A servo's plain 19 x 55 mm shaft has to drive a small sun gear at 3,000 rpm with 6 N m, 18 at peak, and 300 gearboxes a year need the coupling between them. Measured down from the motor's face, a ball bearing of 35 mm bore supports it from 47 to 61, with a circlip below; the sun's 14 mm shank, made for a press fit, enters from 68.5 up to 58.5, and a planet cage turns at 70. A slit sleeve of 22 mm outside fits round the motor's shaft, the space above the bearing is 62 mm in diameter and holds the bearing's outer circlip, and a hex key comes in from one side, 30.5 down and 16 off the axis. The motor must come off without dismantling the gearbox.

With no keyway on the shaft, friction must carry 18 N m, so the top of the hub is a clamp. I turn it from 42CrMo4, which springs back after tightening and holds the press fit: the sun's 14 H7 seat is 10 mm deep.

The head is 50 mm in diameter and 17 high, round a 22 H7 bore. A 1.5 mm slit parts it into two jaws, and a cross slit just under the head, cut past the middle, frees them. The bearing's seat lies below both cuts, so tightening doesn't distort it. One M6 screw crosses the jaws 16 mm off the axis, with clearance in the near jaw and thread in the far one. I estimate 26 N m of grip in the loosest fit, to be tested.

The 35 mm journal ends at a 42 mm shoulder above the bearing, with a circlip groove below. Both bores are gauged before slitting.

CAD program (build123d, mm):

```python
"""Clamp hub. z runs up towards the motor, whose face lies at z = 143."""

import math
from build123d import *

CLEARANCE = {3: 3.4, 4: 4.5, 5: 5.5, 6: 6.6, 8: 9}
LEAD_IN = 0.5
CLAMP_X = -16
CLAMP_Z = 112.5
BEARING_D = 35
BEARING_W = 14
JOURNAL_D = BEARING_D + 0.01
SHOULDER_D = 42
INPUT_BEARING_Z = 82
SHAFT_GROOVE_D = 33
SHAFT_GROOVE_W = 1.6
SUN_SEAT_D = 14
SUN_SEAT_L = 10
HUB_Z, HUB_HEAD_Z, HUB_TOP_Z, HUB_D, HUB_BORE, HUB_BORE_Z = 74.5, 104, 121, 50, 22, 86.5
SLIT_W, SLIT_SAW_D, SLIT_SAW_X, CROSS_SLIT_X = 1.5, 80, -16, 8
CLAMP_HEAD, CLAMP_SEAT_Y = 11, -9


def chamfered(corners):
    """A closed (diameter, z) outline; a third number at a corner chamfers it by that much."""
    points = []
    for k, (d, z, *size) in enumerate(corners):
        if not size:
            points.append((d, z))
            continue
        for other in (corners[k - 1], corners[(k + 1) % len(corners)]):
            share = size[0] / math.hypot((other[0] - d) / 2, other[1] - z)
            points.append((d + (other[0] - d) * share, z + (other[1] - z) * share))
    return points


def half_section(corners):
    """The sketch of a turned piece, to be revolved about z."""
    with BuildSketch(Plane.XZ) as section:
        with BuildLine():
            Polyline(*[(d / 2, z) for d, z in chamfered(corners)], close=True)
        make_face()
    return section.sketch


def shaft_groove(z):
    return [(JOURNAL_D, z - SHAFT_GROOVE_W), (SHAFT_GROOVE_D, z - SHAFT_GROOVE_W), (SHAFT_GROOVE_D, z), (JOURNAL_D, z)]


CLAMP_HUB = [
    (SUN_SEAT_D, HUB_Z, LEAD_IN), (JOURNAL_D, HUB_Z, 1), *shaft_groove(INPUT_BEARING_Z), (JOURNAL_D, INPUT_BEARING_Z + BEARING_W),
    (SHOULDER_D, INPUT_BEARING_Z + BEARING_W, LEAD_IN), (SHOULDER_D, HUB_HEAD_Z), (HUB_D, HUB_HEAD_Z, LEAD_IN), (HUB_D, HUB_TOP_Z, LEAD_IN),
    (HUB_BORE, HUB_TOP_Z, LEAD_IN), (HUB_BORE, HUB_BORE_Z), (SUN_SEAT_D - 4, HUB_BORE_Z), (SUN_SEAT_D - 4, HUB_Z + SUN_SEAT_L), (SUN_SEAT_D, HUB_Z + SUN_SEAT_L)]
SLIT_Z = HUB_HEAD_Z - SLIT_W

with BuildPart() as hub:
    revolve(half_section(CLAMP_HUB), Axis.Z)
    with Locations((CROSS_SLIT_X, 0, SLIT_Z)):  # a cross slit, cut past the middle, frees the two jaws
        Box(HUB_D, HUB_D, SLIT_W, align=(Align.MAX, Align.CENTER, Align.MIN), mode=Mode.SUBTRACT)
    with BuildSketch(Plane.XZ):  # the slit between the jaws, which runs out in the far wall
        with Locations((SLIT_SAW_X - HUB_D / 2, SLIT_Z + SLIT_SAW_D / 2)):
            SlotCenterToCenter(HUB_D, SLIT_SAW_D)
    extrude(amount=SLIT_W / 2, both=True, mode=Mode.SUBTRACT)
    with Locations(Location((CLAMP_X, -HUB_D / 2, CLAMP_Z), (90, 0, 0))):  # clearance in the near jaw, M6 in the far one
        CounterBoreHole(CLEARANCE[6] / 2, CLAMP_HEAD / 2, HUB_D / 2 + CLAMP_SEAT_Y, HUB_D / 2)
        Hole(6 / 2, HUB_D)

result = hub.part
```
